Your part joins a servo motor to the elbow reducer of a heavy robot arm. Take the rear face of the reducer's flange as zero.

Reducer: flange 330 mm across and 30 thick, with 24 holes for M12 on a 302 circle. These screws also hold it to a ring with threads 38 mm deep. A 272 mm spigot stands 10 mm behind the flange and carries an O-ring. Its input has a keyed socket, 46 mm deep from the spigot's end.

Motor: 180 mm square, pilot 114.3, four M12 on a 200 circle, shaft 35 × 70 mm. It weighs 30 kg and peaks at 88 N m.

The shaft plugs straight into the socket, with no coupling. The space between is full of grease, which must stay in and be topped up from the motor's side. 400 a year.

With no coupling, any offset between motor and reducer bends the shaft. So the two pilot bores, 272 and 114.3, are ground in line. The body is ductile iron, sand-cast and milled from both sides, with a ledge round the flange to grip it by.

The motor's face lies 37 mm from zero, 27 behind the spigot. The 70 mm shaft then enters 43 mm into the socket and keeps 3 clear. The larger bore is 12 deep and clears the spigot's end by 2.

That leaves a 25 mm plate. The motor's threads stay blind in it, so grease can't creep out along the screws. An O-ring groove under the motor closes the other way out. A nipple thread sits 108 mm off the axis, beyond the motor's edge.

The flange is 20 mm thick under the reducer's screws: M12 × 80 then has 30 mm of thread in the ring.

The model, in CadQuery:

```python
"""Elbow adapter."""

import math
import cadquery as cq

CLAMP_LEDGE = 8  # by which a casting is held on the mill
LEAD = 1
MOTOR_PILOT = 114.3
MOTOR_O_RING = 130
O_RING = 3
O_GROOVE = (2.4, 4)
REDUCER_FLANGE = 330
REDUCER_BODY = 272
ELBOW_ADAPTER = (20, 2)
ADAPTER_PLATE = 27
ADAPTER_FACE = 255

rear = 10  # how far the reducer's body stands into the adapter
top = rear + ADAPTER_PLATE
floor = rear + 2
ledge = sum(ELBOW_ADAPTER)
r, body, pilot, face = REDUCER_FLANGE / 2, REDUCER_BODY / 2, MOTOR_PILOT / 2, ADAPTER_FACE / 2

# the drafted casting with its machined faces, bores and broken rims
section = [
    (body + LEAD, 0), (r - 0.5, 0), (r + 7 / 22, 9 / 11), (r + 1, 9),
    (r + CLAMP_LEDGE, 9), (r + CLAMP_LEDGE - 1, ledge), (body + 3, ledge),
    (face + 0.5, top - 2), (face + 0.25, top - 0.75), (face - 0.5, top),
    (pilot + LEAD, top), (pilot, top - LEAD), (pilot, floor),
    (body, floor), (body, LEAD),
]
adapter = (
    cq.Workplane("XZ")
    .polyline(section).close()
    .revolve(360, (0, 0, 0), (0, 1, 0))
    .edges(cq.selectors.RadiusNthSelector(-2)).fillet(3)
)

# The groove for the O-ring under a motor that closes a grease chamber.
depth, width = O_GROOVE
groove = (
    cq.Workplane("XY", origin=(0, 0, top - depth))
    .circle((MOTOR_O_RING + O_RING + width) / 2)
    .circle((MOTOR_O_RING + O_RING - width) / 2)
    .extrude(depth)
)
adapter = adapter.cut(groove)

# blind M12 threads for the motor's screws
size, drill, pitch, thread = 12, 10.2, 1.75, 16
run = thread + 2 * pitch
tap = (
    cq.Workplane("XZ")
    .polyline([
        (0, 0), (size / 2, 0), (size / 2, -thread), (drill / 2, -thread),
        (drill / 2, -run), (0, -run - drill / 2 * math.tan(math.radians(20))),
    ]).close()
    .revolve(360, (0, 0, 0), (0, 1, 0))
    .val()
)
taps = (
    cq.Workplane("XY", origin=(0, 0, top))
    .polarArray(200 / 2, 45, 360, 4)
    .eachpoint(lambda loc: tap.moved(loc), combine=False)
)
adapter = adapter.cut(taps)

# clearance holes for the reducer's M12 case screws
adapter = (
    adapter.copyWorkplane(cq.Workplane("XY", origin=(0, 0, ledge)))
    .polarArray(302 / 2, 7.5, 360, 24)
    .cboreHole(13.5, 20, ELBOW_ADAPTER[1])
)

# grease nipple
adapter = (
    adapter.copyWorkplane(cq.Workplane("XY", origin=(0, 0, top)))
    .pushPoints([(0, 108)])
    .hole(6)
)

result = adapter
```
